- Six of these hang an open water tank behind a cabinet's front panel.
- Each sits between the tank's stainless front wall and the panel's rear face. The panel is 1.5 mm thick, and an M5 x 8 screw comes through it from the front.
- The gap must be 12 to 18 mm: air from the panel's louvres passes there, and the tank's lid overhangs the wall by 4 mm.
- The tank must not leak at the fixings.
- Full tank: 28 kg, its middle 90 mm behind the panel. The bosses stand in two rows of three, 175 mm apart in height.
- Always damp, often wet.
- 1,800 a year.

A leak-free fixing means no hole in the tank, so the thread sits in a boss welded to the outside of the wall. The boss is stainless 304 like its neighbour, turned from 14 mm bar, and passivated after TIG welding.

It is 15 mm long, in the middle of the permitted gap. The M5 thread runs right through, which is simpler to tap than a blind hole; the tank's wall closes its end. The screw reaches 6.5 mm into it, 1.3 diameters.

Each boss carries 28 x 9.81 / 6 = 46 N downward. The tank's overhang adds a pull of 275 x 90 / 175 / 3 = 47 N on each boss of the upper row. Both are small for an M5 screw. The 14 mm diameter gives a broad seat on the thin panel and room for the weld. The outer edges are chamfered 0.5 mm.

The part in CadQuery (millimetres):

```python
"""Tank boss."""

import cadquery as cq

BOSS_L = 15
BOSS_THREAD = (5, 0.8)
EASE = 0.5
BOSS_D = 14

result = (
    cq.Workplane("XY")
    .circle(BOSS_D / 2)
    .circle(BOSS_THREAD[0] / 2)
    .extrude(BOSS_L)  # tapped through; the tank's wall closes it
    .edges("%CIRCLE")
    .edges(cq.selectors.RadiusNthSelector(-1))
    .chamfer(EASE)
)
```
